The end walls of a mulching head are flat plates that take up to 14 kN from their skids. Stiffen each wall's outer face with one welded piece, the same on both sides. Datum: rotor axis, x forward, z up.

It has to thread its way between these, all on that face:
- a bearing flange, 182 mm across, on the axis;
- on one side, a belt case whose square lower end has corners at (129, −52) and (−50, −130);
- a 37 mm washer at (104, 207);
- a bracket, x −346 to −241, bottom edge at z −36;
- below, the skid's top edge through (190, −28), (88, −95), (−58, −149), (−140, −88), (−173, −70) and (−334, −66).

It may stand out up to 50 mm. Mud and stones. 120 a year, two per machine.

A strip on edge stiffens a plate for little weight, and a folded one can follow the crooked lane that is left. I use S355, 6 mm thick and standing 20 mm out from the wall.

It starts near the hinge washer, runs down the front, turns under the belt case's end and leaves to the rear between bracket and skid. That takes four folds, with 12 mm inside radius. Under the belt case its upper face lies 103 mm from the axis, 4 mm outside the case's end, and so 12 mm outside the bearing flange too. Its closest point to the skid is about 3 mm, near x 143. That leaves no room for a weld along both sides: a fillet of 3 mm throat covers 4.2 mm of the wall, so it would lift the skid there by its edge and touch the belt case's end. So the drawing puts the weld on one side only: under the belt case on the lower face, from x 120 to −60, where the skid is at least 6 mm away, and elsewhere on the face toward the axis: from the end near the hinge washer round the front and down to x 135, and behind x −60. The bead leaves out 20 mm at two places: on the lower face round x 84, where a 6 mm hole in the wall is 3 mm away, and below the hinge washer round x 80, where a gusset's end is 2 mm away. The folds keep the strip from tipping over a weld on one side.

One continuous strip needs no joints at the corners, where separate bars would each end in a weld. It is laser-cut as a straight blank, folded, welded on and powder coated with the head. The part is symmetrical through its width, so it serves both walls.

The part in CadQuery (millimetres):

```python
"""Wall rib. Runs round the end of the belt case, above the skid.

Welded on one side only: under the case on the lower face, elsewhere on the face toward the axis.
"""

import math
import cadquery as cq


def sin(degrees):
    return math.sin(math.radians(degrees))


def cos(degrees):
    return math.cos(math.radians(degrees))


def heading(a, b):
    return math.degrees(math.atan2(b[1] - a[1], b[0] - a[0]))


def step_from(point, length, degrees):
    return (point[0] + length * cos(degrees), point[1] + length * sin(degrees))


def beside(path, distance):
    """The path moved to its left."""
    angles = [heading(a, b) for a, b in zip(path, path[1:])]
    turns = [0, *((b - a + 180) % 360 - 180 for a, b in zip(angles, angles[1:])), 0]
    return [step_from(p, distance / cos(turn / 2), a + 90 + turn / 2) for p, a, turn in zip(path, angles[:1] + angles, turns)], turns


def folded(path, t, radius, half_width):
    """A sheet that lies left of the path and is bent at each corner with that inner radius."""
    other, turns = beside(path, t)
    sheet = cq.Workplane("XZ").polyline(path + other[::-1]).close().extrude(half_width, both=True)
    for near, far, turn in zip(path, other, turns):
        if turn:
            for (x, z), r in ((near, radius + t * (turn > 0)), (far, radius + t * (turn < 0))):
                sheet = sheet.edges("|Y").edges(cq.selectors.NearestToPointSelector((x, 0, z))).fillet(r)
    return sheet


rib = folded([(52, 203), (218, 110), (140, -51), (-56, -137), (-168, -56), (-290, -50)], 6, 12, 10)

result = rib
```
